This piece ties a gondola's 4 mm plywood deck to one of the two 10 × 20 mm wooden uprights it hangs from, and also holds an M5 × 35 hexagon-headed stud on which trim washers hang under the deck. With the datum at the deck's top face, on the upright's centre line, the deck has an oblong opening of 20.3 × 9.3 mm, long way across the deck, and 3.4 mm holes 19 mm to each side for 2.9 × 13 mm screws from below; the upright's 20 mm side also lies across the deck, and an M3 bolt crosses its thinner way 21 mm from its end. It carries 3.8 N in tension, 10 N sideways at the deck and up to 77 g of washers, has 12 mm along the deck on either side of the centre line, and is needed four times a year.

Three things meet on one line here: upright, stud and deck. Stacking them keeps the load straight. The upright stands in a socket 30 mm deep with 2.2 mm walls, on a floor 6 mm above the deck.

Under the upright's end a hexagonal pocket, 8.3 mm across flats and 3.8 mm deep, takes the stud's head. The flats stop it turning while the nut is tightened from below, and the upright keeps it from lifting out, so no second spanner is needed.

An oblong spigot of 20 × 9 mm fits the deck's opening and fixes both place and angle. It is 3.6 mm deep, so it stays inside the 4 mm deck and the washers bear on wood.

The screws enter bosses 7.5 mm across and 12 mm high, webbed to the socket. Their 2.3 mm pilots are 10.5 mm deep, for the 9 mm of screw above the deck.

At four a year it is printed in PA12, which forms pocket, socket and bosses without tooling.

CAD program (OpenSCAD, mm):

```openscad
// Foot. Stands on the deck, screwed from below; the trim stud's head is trapped under the upright.

$fn = 96;

UPRIGHT_T = 10;
UPRIGHT_W = 20;
SOCKET_DEPTH = 30;
SOCKET_WALL = 2.2;
SOCKET_PLAY = 0.5;
SOCKET_BOLT = 21;
FOOT_W = 48;
FOOT_T = 3;
FOOT_FLOOR = 6;
FOOT_SCREW_Y = 19;
SPIGOT_L = 20;
SPIGOT_W = 9;
SPIGOT_H = 3.6;
STUD_D = 5;
STUD_FLATS = 8;
STUD_HEAD = 3.5;
STUD_PLAY = 0.3;
// for 2.9 mm thread-forming screws
BOSS_D = 7.5;
BOSS_H = 12;
PILOT = 2.3;
PILOT_DEPTH = 10.5;
CLEAR_M3 = 3.4;
LEAD_IN = 0.4;
SOCKET_LEAD_IN = 0.8;
SOCKET_T = UPRIGHT_T + SOCKET_PLAY + 2 * SOCKET_WALL;
SOCKET_W = UPRIGHT_W + SOCKET_PLAY + 2 * SOCKET_WALL;
CORNER_R = 2;
eps = 0.01;

module rounded_rectangle(x, y, r) {
    offset(r = r) square([x - 2 * r, y - 2 * r], center = true);
}

// The socket for an upright's end, rising from z = 0, with its lead-in and cross bolt hole.
module upright_socket() {
    inner_t = UPRIGHT_T + SOCKET_PLAY;
    inner_w = UPRIGHT_W + SOCKET_PLAY;
    flare = SOCKET_LEAD_IN + eps;
    difference() {
        linear_extrude(SOCKET_DEPTH) rounded_rectangle(SOCKET_T, SOCKET_W, CORNER_R);
        translate([0, 0, -eps])
            linear_extrude(SOCKET_DEPTH + 2 * eps) square([inner_t, inner_w], center = true);
        translate([0, 0, SOCKET_DEPTH - SOCKET_LEAD_IN])
            linear_extrude(flare, scale = [1 + 2 * flare / inner_t, 1 + 2 * flare / inner_w])
                square([inner_t, inner_w], center = true);
        translate([0, 0, SOCKET_BOLT])
            rotate([0, 90, 0])
                cylinder(d = CLEAR_M3, h = 2 * SOCKET_T, center = true);
    }
}

module deck_spigot() {
    hull()
        for (y = [-1, 1] * (SPIGOT_L - SPIGOT_W) / 2)
            translate([0, y, -SPIGOT_H]) {
                cylinder(d1 = SPIGOT_W - 2 * LEAD_IN, d2 = SPIGOT_W, h = LEAD_IN);
                translate([0, 0, LEAD_IN]) cylinder(d = SPIGOT_W, h = SPIGOT_H - LEAD_IN);
            }
}

// screw bosses, webbed to the socket
module screw_bosses() {
    linear_extrude(BOSS_H)
        difference() {
            hull()
                for (y = [-1, 1] * FOOT_SCREW_Y)
                    translate([0, y]) circle(d = BOSS_D);
            square([SOCKET_T, SOCKET_W - SOCKET_WALL], center = true);
        }
}

module foot() {
    difference() {
        union() {
            linear_extrude(FOOT_T) rounded_rectangle(SOCKET_T, FOOT_W, CORNER_R);
            linear_extrude(FOOT_FLOOR) rounded_rectangle(SOCKET_T, SOCKET_W, CORNER_R);
            translate([0, 0, FOOT_FLOOR]) upright_socket();
            deck_spigot();
            screw_bosses();
        }
        for (y = [-1, 1] * FOOT_SCREW_Y)
            translate([0, y, -eps]) cylinder(d = PILOT, h = PILOT_DEPTH + eps);
        translate([0, 0, FOOT_FLOOR - STUD_HEAD - STUD_PLAY])
            cylinder(r = (STUD_FLATS + STUD_PLAY) / 2 / cos(30), h = STUD_HEAD + STUD_PLAY + eps, $fn = 6);
        cylinder(d = STUD_D + STUD_PLAY, h = 2 * FOOT_FLOOR, center = true);
    }
}

foot();
```
